- Carries the battery and rear electrics of a mobile robot, under a plastic hood.
- Datum: the robot's centre and the floor; x is distance behind the centre.
- Stands on four M8 posts at x 490 and 600, 250 to each side, tops at 205.
- A scanner below, at x 722, reaches up to 201 and needs a clear view.
- Battery, 24 kg: four M6 at x 435 and 630, ±209.
- Charging bracket: M6 at x 729, ±60. Fuse: M4 at x 372, 80 and 180 left. Isolator: M4 at x 543, 285 left and x 485, 403 left.
- Hood posts: M5 at x 625, ±330 and x 372, ±300. Someone may lean on one with 500 N.
- Keep clear: the hood's wall, an arc of 782 radius; lamps beyond ±445; mast feet beyond ±330 from x 462 forward; switches hanging at x 445 to 525, 365 right.
- 1,000 a year.

The scanner's top is 4 mm below the posts' tops, so there is no room for folded edges or ribs underneath. That makes this a flat plate, with its stiffness in its thickness.

I take 6 mm 5052, laser-cut and anodised. Six millimetres also gives the M6 screws six full turns, so battery and charging bracket need no nuts that nobody could reach.

The outline follows the obstacles. The rear follows the hood's arc at a radius of 780 and stops at ±440, short of the lamps. Ahead of x 588 it narrows to ±312, past the mast feet and the hanging switches. One ear on the left, out to 414, carries the isolator.

Leaning on a front hood post is the worst load: 500 N at 118 ahead of the front supports is 59 N m. Counting only the outer 150 mm of plate there, less the support's screw hole, it is about 70 MPa, well below the metal's yield.

The part in build123d (millimetres):

```python
"""Battery tray. Also the roof of the rear scanner's slot.
Here x points forward and y left from the robot's centre, so the brief's distances behind the centre are negative."""

import math
from typing import NamedTuple
from build123d import *

AHEAD = Vector(1, 0, 0)
UP = Vector(0, 0, 1)
BOTH = (1, -1)
CUT, KEEP = Mode.SUBTRACT, Mode.INTERSECT
CLEARANCE = {3: 3.4, 4: 4.5, 5: 5.5, 6: 6.6, 8: 9, 10: 11, 12: 13.5}  # ISO 273 medium
SUNK_HEAD = 2.24  # ISO 10642, times the thread
BASE_R, BASE_HALF, CORNER_R = 800, 500, 130
COVER_INSET, COVER_Z, WALL, DRAFT = 10, 112, 3, 3
BRIM_Z = 205
CHARGE_X = (-784, -759)
SWITCH_PANEL_AT = (-490, 365)
ISOLATOR_X = -505
BATTERY_X = (-650, -415)
BATTERY_HALF = 195
BATTERY_Z = 211
BATTERY_TRAY_HALF = 440
FUSE_AT = (-372, 130)
ISOLATOR_AT = (ISOLATOR_X, SWITCH_PANEL_AT[1])
ISOLATOR_FEET = [(-38, -80), (20, 38)]


def outline(*corners):
    """A closed sketch through corners (u, v) or (u, v, radius)."""
    with BuildSketch(mode=Mode.PRIVATE) as sketch:
        Polygon(*[corner[:2] for corner in corners], align=None)
        for radius in sorted({corner[2] for corner in corners if len(corner) > 2}):
            fillet([sketch.vertices().sort_by_distance((*c[:2], 0))[0] for c in corners if c[2:] == (radius,)], radius)
    return sketch.sketch


def panel(u0, u1, v0, v1, radius=0):
    """A rectangle between limits, with round corners."""
    with BuildSketch(mode=Mode.PRIVATE) as sketch:
        with Locations(((u0 + u1) / 2, (v0 + v1) / 2)):
            if radius:
                RectangleRounded(abs(u1 - u0), abs(v1 - v0), radius)
            else:
                Rectangle(abs(u1 - u0), abs(v1 - v0))
    return sketch.sketch


def discs(d, *centres):
    with BuildSketch(mode=Mode.PRIVATE) as sketch:
        with Locations(*(centres or [(0, 0)])):
            Circle(d / 2)
    return sketch.sketch


def along_z(sketch, start, end, mode=Mode.ADD):
    """Extrudes an (x, y) sketch."""
    extrude(Plane.XY.offset(min(start, end)) * sketch, abs(end - start), dir=UP, mode=mode)


def turned(*corners, mode=Mode.ADD):
    """Revolves (diameter, z) corners about Z."""
    revolve(Plane.XZ * outline(*[(corner[0] / 2, *corner[1:]) for corner in corners]), Axis.Z, mode=mode)


def polar(radius, angle, about=(0, 0)):
    return about[0] + radius * math.cos(math.radians(angle)), about[1] + radius * math.sin(math.radians(angle))


def circle_of(pcd, count, start=0, about=(0, 0)):
    return [polar(pcd / 2, start + 360 * k / count, about) for k in range(count)]


def facing(at, way, x_dir=None):
    """The place whose z axis points that way."""
    way = Vector(way)
    return Plane(origin=at, z_dir=way, x_dir=x_dir or (AHEAD if abs(way.X) < 1e-9 else UP.cross(way))).location


class Screws(NamedTuple):
    """A pattern of like screws: seats are where the heads bear, out is the way the heads point."""
    kind: str
    d: int
    length: int
    out: Vector
    seats: list

    def places(self):
        return [facing(seat, self.out) for seat in self.seats]

    def side(self, s):
        """The pattern as drawn (1), or mirrored to the right side (-1)."""
        return self._replace(out=Vector(self.out.X, s * self.out.Y, self.out.Z), seats=[(x, s * y, z) for x, y, z in self.seats])


def drilled(screws, *corners):
    with BuildPart(mode=Mode.PRIVATE) as cutter:
        turned((0, corners[0][1]), *corners)
    with Locations(*screws.places()):
        add(cutter.part, mode=CUT)


def clear(*patterns):
    """Clearance holes."""
    for screws in patterns:
        d, head, end = CLEARANCE[screws.d], SUNK_HEAD * screws.d, -screws.length
        mouth = [(head, 0), (d, (d - head) / 2)] if screws.kind == "Countersunk" else [(d, 0.5)]
        drilled(screws, *mouth, (d, end), (0, end))


def tap(*patterns, past=8):
    """Tapped through holes."""
    for screws in patterns:
        drilled(screws, (screws.d, 0), (screws.d, -screws.length - past), (0, -screws.length - past))


def cover_y(z):
    """Half the covers' width at a height."""
    return BASE_HALF - COVER_INSET - (z - COVER_Z) * math.tan(math.radians(DRAFT))


def level(z, spots):
    return [(x, y, z) for x, y in spots]


def pairs(*spots):
    """Each (x, y) on the left and on the right."""
    return [(x, s * y) for x, y in spots for s in BOTH]


BATTERY_POSTS = pairs((-490, 250), (-600, 250))
BATTERY_TRAY_SCREWS = Screws("Cap", 8, 18, UP, level(BATTERY_Z, BATTERY_POSTS))
BATTERY_SCREWS = Screws("Cap", 6, 10, UP, level(BATTERY_Z + 3, pairs((BATTERY_X[0] + 20, BATTERY_HALF + 14), (BATTERY_X[1] - 20, BATTERY_HALF + 14))))
HOOD_POSTS = pairs((-625, 330), (-372, 300))
CHARGE_FOOT_SCREWS = Screws("Cap", 6, 10, UP, level(BATTERY_Z + 3, pairs((CHARGE_X[1] + 30, 60))))
FUSE_SCREWS = Screws("Cap", 4, 8, UP, level(BATTERY_Z + 4, circle_of(100, 2, 90, FUSE_AT)))
ISOLATOR_SCREWS = Screws("Cap", 4, 10, UP, level(BATTERY_Z + 4, [(ISOLATOR_AT[0] + x, ISOLATOR_AT[1] + y) for x, y in ISOLATOR_FEET]))


def plan(inset, corner=CORNER_R, back=0):
    """The base from above: the turning circle, moved back along x, between the two sides."""
    with BuildSketch(mode=Mode.PRIVATE) as sketch:
        with Locations((-back, 0)):
            Circle(BASE_R - inset)
        Rectangle(4 * BASE_R, 2 * (BASE_HALF - inset), mode=KEEP)
        fillet([v for v in sketch.vertices() if abs(v.Y) > 1], corner - inset)
    return sketch.sketch


z = (BRIM_Z, BATTERY_Z)
with BuildPart() as part:
    along_z(plan(BASE_HALF - cover_y(BRIM_Z) + WALL + 2), *z)
    ear = [(ISOLATOR_X + dx, y, 10) for dx, y in ((38, 312), (38, 414), (-35, 414), (-35, 312))]  # carries the isolator
    along_z(outline((-900, -600), (-588, -600), (-588, -312, 10), (-348, -312, 10), (-348, 312, 10), *ear, (-588, 312, 10), (-588, 600), (-900, 600)), *z, KEEP)
    along_z(panel(-900, 0, -BATTERY_TRAY_HALF, BATTERY_TRAY_HALF), *z, KEEP)  # clear of the rear lamps
    along_z(discs(5, *HOOD_POSTS), *z, CUT)
    clear(BATTERY_TRAY_SCREWS)
    tap(BATTERY_SCREWS, CHARGE_FOOT_SCREWS, FUSE_SCREWS, ISOLATOR_SCREWS)

result = part.part
```
